One shaft drives both chains of a pallet track. All distances are from the middle between the chains.

- Sprockets: centred at ±325 mm, bore 25, hubs inward to ±291. Each hub has a 6 mm cross-pin hole at ±300.
- Sliding bearing plates: from ±345 to ±360, each with a 24 mm hole.
- Right: a flange bearing of 20 mm bore, out to +432.
- Left: a gearmotor with a 20 mm hollow shaft from -400. Its shrink disc clamps the outermost 20 mm and ends at -552.

The motor's peak is 80 N m. Each chain then pulls the shaft sideways with about 1.3 kN. Take the supports' centres as ±416. It runs indoors, slowly, and stops often. We need 40 a year.

A plain 20 mm shaft would fit the bearings but not the sprockets, so this one has two diameters. It is sawn from C45 bright bar to 984 mm and turned down at both ends.

The 25 mm middle runs to ±340 mm. It carries both sprockets where the 6 mm cross-holes weaken it, and ends 5 mm before the bearing plates, whose 24 mm holes it could not pass. The 20 mm journals reach +432 on the right and -552 on the left, through the whole gearmotor and its shrink disc. Chamfers of 1 mm help them in.

The highest nominal stress is in the journal at the shoulder. Bending is 1,300 N x 76 mm / 785 mm³ = 126 MPa, and torsion 80,000 / 1,571 = 51 MPa. Together they equal about 154 MPa, which C45 carries. A 2 mm fillet in each shoulder softens the notch. The cross-holes come close, at about 142 MPa, and need a fatigue check.

The model, in CadQuery:

```python
"""Drive shaft. It passes right through the gearmotor and its shrink disc."""

import cadquery as cq

CHAIN_TRACK = 800
CHAIN_GAUGE = 650
SHAFT_D = 20

SHAFT_REACH, SHAFT_LEAD, CROSS_PIN_Z, CROSS_PIN_D = CHAIN_TRACK / 2 + 32, 1, 25, 6
SHAFT_BODY_D, SHAFT_SHOULDER, SHAFT_FILLET = 25, CHAIN_GAUGE / 2 + 15, 2  # the shafts are thicker where the sprockets are pinned
GEARMOTOR_W, SHRINK_DISC = 130, (50, 22)
SHAFT_HOLES = [(0, s * (CHAIN_GAUGE / 2 - CROSS_PIN_Z)) for s in (-1, 1)]
start = -CHAIN_TRACK / 2 - GEARMOTOR_W - SHRINK_DISC[1]

body = cq.Workplane("XY").circle(SHAFT_BODY_D / 2).extrude(SHAFT_SHOULDER, both=True)
cross_pins = cq.Workplane("YZ").pushPoints(SHAFT_HOLES).circle(CROSS_PIN_D / 2).extrude(SHAFT_BODY_D, both=True)

shaft = (
    cq.Workplane("XY", origin=(0, 0, start))
    .circle(SHAFT_D / 2)
    .extrude(SHAFT_REACH - start)
    .edges("%CIRCLE")
    .chamfer(SHAFT_LEAD)
    .union(body)
    .edges("%CIRCLE")
    .filter(lambda e: e.radius() < SHAFT_BODY_D / 2 - 0.1 and abs(e.Center().z) < SHAFT_SHOULDER + 0.1)
    .fillet(SHAFT_FILLET)
    .cut(cross_pins)
)

result = shaft
```
